- Closes the underside of a robot's cast base, so that the purged room inside holds its air.
- The base's recessed underside is the datum; it lies 6 mm above the workshop floor. Cover and screw heads must both fit in that gap.
- On the base's axis: an opening of 366 mm diameter, a foam gasket in a rebate of 380 mm diameter, and eight M5 threads on a 390 mm circle, the first at 22.5°.
- The foot pads leave a free circle of 500 mm.
- M5 button-head screws, heads 2.75 mm high, are used here.
- Inside pressure stays under 0.05 bar.
- It sits in damp and spilled solvent, and is opened only for repairs.
- Yearly need: 300.

Height decides this part. With 6 mm to the floor and 2.75 mm for the screw heads, a 2 mm sheet leaves 1.25 mm free.

Stiffness is the other limit. At 0.05 bar a 2 mm steel disc held at the 390 mm screw circle bows about 3 mm by the simple plate formula, and has 4 mm beneath it. Aluminium of the same thickness would bow more, so I use S235 steel and paint it against the damp.

It is a plain disc of 410 mm diameter, which leaves about 7 mm of metal outside each 5.5 mm hole and covers the whole gasket. The air pushes with some 570 N, or 71 N a screw, so eight screws are ample for strength; they are there to hold the foam down all round.

Laser cutting makes outline and holes in one operation, with no bends and no tool to pay for.

CAD program (CadQuery, mm):

```python
"""Floor cover. z = 0 is the face against the base's underside; +z points down to the workshop floor."""

import cadquery as cq

CLEAR = {3: 3.4, 4: 4.5, 5: 5.5, 6: 6.6, 8: 9, 10: 11, 12: 13.5}
FLOOR_COVER = 410
FLOOR_SHEET = 2

result = (
    cq.Workplane("XY")
    .circle(FLOOR_COVER / 2)
    .extrude(FLOOR_SHEET)
    .cut(
        cq.Workplane("XY")
        .polarArray(390 / 2, 22.5, 360, 8)
        .circle(CLEAR[5] / 2)
        .extrude(FLOOR_SHEET)
    )
)
```
